- The part that picks up the dust: a washable wiping cloth under a round floor robot.
- Two rings of micro-hooks hold it from above, at radius 95.2 to 102.2 and 120.3 to 127.3 from the robot's centre. Both edges should reach about 3 mm past the hooks.
- The holder floats and presses with 0.7 N in all. It accepts up to 3.5 mm of thickness; the hooks sink in by 0.7 mm.
- Driving wheels and rollers run on the floor within radius 81 and must never touch it.
- The holder's outer rim begins at radius 135.9 and should hide the edge.
- It slides on dry hard floors at about 0.24 m/s, and is peeled off and washed again and again.
- One per robot, 50,000 a year, with spares on top.

Micro-hooks need loose fibres to hold, and dust needs fine ones. A microfibre nonwoven, a kind of felt, offers both on either face, so no loop backing has to be sewn on.

The shape is a flat ring, 262 mm outside and 184 mm inside. It runs 3.7 mm past the outer hooks and 3.2 mm past the inner ones, so no hook is left bare to scrape or collect fluff. The outer edge stays 4.9 mm inside the rim. The inner edge clears the wheels' and rollers' circle by 11 mm.

At 1.5 mm it is thick enough for the hooks to sink in 0.7 mm without reaching the floor, and well within the holder's limit.

A steel-rule die cuts both circles at once from the roll.

The model, in FreeCAD:

```python
"""Cloth."""

import FreeCAD as App
import Part
from FreeCAD import Vector

CLOTH_D, CLOTH_BORE, CLOTH_T = 262, 184, 1.5  # washable microfibre, hidden by the rim

cloth = Part.makeCylinder(CLOTH_D / 2, CLOTH_T)
cloth = cloth.cut(Part.makeCylinder(CLOTH_BORE / 2, CLOTH_T))

result = cloth
Part.show(result)
```
